Inside the resin lid of a centrifuge, one part must join hinges, gas spring and lock, and stop fragments of a failed rotor from going up. Positions count from the rotor's axis, x right and y back: two hinges need M5 threads at x ±144 and ±164, y 197; a 400 N gas spring needs them at x 201, y 140 and 178; and the lock's strike, which may be pulled with an estimated 4 kN, at x ±11.5, y -224. The resin is cast round it and reaches from x -220.5 to 220.5 and from y -245 to 213, but thins to 7 mm at y -234 except at a grip from x -67 to 165; the part's underside lies 3 mm above the resin's, a 20 mm sight hole passes through on the axis, and the yearly need is 800.

All these loads act from below on one flat level, so a flat plate is enough: 5 mm S235, laser-cut, tapped and zinc plated. An M5 thread gets six turns in it (5 / 0.8), and no nuts have to be cast in.

The main field is 425 mm wide and 409 mm long, which covers the whole chamber and leaves 6 to 8 mm of resin round its sides and back. It cannot run to the front at full width, because it would break through the thin resin there. Only a tongue, 90 mm wide, reaches forward under the grip to the strike.

The tongue is the narrowest place. At 4 kN, 22 mm from its root, it bends with 4,000 x 22 / (90 x 5² / 6) = 235 MPa. That is just the yield, before the resin helps.

The middle is worse off when a fragment pushes up at the rotor's axis, 224 mm behind the strike. Less its holes, the plate is 373 mm wide there, and alone it would bend with 4,000 x 224 / (373 x 5² / 6) = 577 MPa, over twice the yield. It relies on the 25 mm of resin above it. So a pull test is needed, on the whole cast lid, held at hinges and strike and pushed up in the middle with 8.1 kN. The hinge pins lie 217 mm behind the axis and take about half of that, so the strike gets its 4 kN (8.1 x 217 / 441).

Eight 16 mm holes on a radius of 150 mm let the resin above and below join through the plate.

CAD program (CadQuery, mm):

```python
"""Lid plate. Armour, cast into the lid; hinges, strut and strike are screwed to it.

The rotor's axis is at x 88, y 362 (CX, CY); z counts up from the plate's underside.
"""

import cadquery as cq

WIDTH = 630
DEPTH = 575
PLATE = 4
WALL_X = WIDTH / 2 - PLATE
CX, CY = 88, 362
LID_W = 441
LID_PLATE_T = 5
WINDOW_BORE = 20
HINGE_Y = DEPTH + 4
HINGE_HOLE = 20
HINGES = (CX - 154, CX + 154)
HINGE_SCREWS = [x + side for x in HINGES for side in (-10, 10)]
STRUT_X, STRUT_TOP, STRUT_HOLE = WALL_X - 22, (521, 309), 19
STRIKE_Y = 138
STRIKE_HOLE = 11.5
STRIKE_SCREWS = [(CX + x, STRIKE_Y) for x in (-STRIKE_HOLE, STRIKE_HOLE)]
LID_SCREWS = [(x, HINGE_Y - HINGE_HOLE) for x in HINGE_SCREWS] + [(STRUT_X, STRUT_TOP[0] + y) for y in (-STRUT_HOLE, STRUT_HOLE)]


def rounded(points, thickness):
    """A plate from corners (x, y, radius)."""
    body = cq.Workplane("XY").polyline([p[:2] for p in points]).close().extrude(thickness)
    for x, y, radius in points:
        corner = cq.selectors.NearestToPointSelector((x, y, thickness / 2))
        body = body.edges("|Z").edges(corner).fillet(radius)
    return body


half = [(45, STRIKE_Y - 10.5, 3), (45, 160, 5), (LID_W / 2 - 8, 160, 10), (LID_W / 2 - 8, DEPTH - 6, 10)]
plate = rounded([(CX + side * x, y, r) for side in (1, -1) for x, y, r in half[::side]], LID_PLATE_T)

window = cq.Workplane("XY", origin=(CX, CY)).circle(WINDOW_BORE / 2).extrude(LID_PLATE_T)
# the resin keys through these
keys = cq.Workplane("XY", origin=(CX, CY)).polarArray(150, 0, 360, 8).circle(8).extrude(LID_PLATE_T)
screws = cq.Workplane("XY").pushPoints(LID_SCREWS + STRIKE_SCREWS).circle(5 / 2).extrude(LID_PLATE_T)

result = plate.cut(window).cut(keys).cut(screws)
```
